On the left of a cart's nose a small steel pod shelters two bumper switches, and this piece closes its front against knocks and dirt. The pod's side wall is 3 mm thick and stands from 55 to 172 mm above the floor, where the roof lies on it; measured from the wall's outer face and front edge, the M12 switches stand 16 mm back with nuts 17 mm across flats, reach 52 mm inward and need another 30 mm for their cable, and their mounting plate begins 4 mm back. The pod is open below, where a fitter's hand brings the switches in; 300 are made a year.

A flat plate is enough to close the front, so it is laser-cut from 3 mm S235 and can be welded to the wall and roof.

It starts at the wall's inner face and is 95 mm wide, so it ends 98 mm from the wall's outer face. Switch and cable bend need 82 mm, so both stay behind it. Its height of 117 mm is that of the wall, from 55 mm above the floor up to the roof.

The thickness matters toward the switches. At 3 mm the plate stays 1 mm clear of the mounting plate and about 3 mm clear of the corners of the nuts.

Three corners are square, because they meet the wall or the roof or end beside them. The lower inner corner hangs free where the fitter reaches up, so it is rounded by 10 mm.

The part in FreeCAD (millimetres):

```python
"""Pod front."""

import FreeCAD as App
import Part
from FreeCAD import Vector
import math

POD_Z = 55
POD_TOP = 172
POD_T = 3

POD_FRONT = 95
CORNER_R = 10


def make_pod_front():
    a = Vector(0, POD_Z, 0)
    b = Vector(POD_FRONT - CORNER_R, POD_Z, 0)
    c = Vector(POD_FRONT, POD_Z + CORNER_R, 0)
    d = Vector(POD_FRONT, POD_TOP, 0)
    e = Vector(0, POD_TOP, 0)
    s = CORNER_R * math.sin(math.radians(45))
    mid = Vector(POD_FRONT - CORNER_R + s, POD_Z + CORNER_R - s, 0)
    outline = Part.Wire([
        Part.LineSegment(a, b).toShape(),
        Part.Arc(b, mid, c).toShape(),
        Part.LineSegment(c, d).toShape(),
        Part.LineSegment(d, e).toShape(),
        Part.LineSegment(e, a).toShape(),
    ])
    return Part.Face(outline).extrude(Vector(0, 0, POD_T))


result = make_pod_front()
Part.show(result)
```
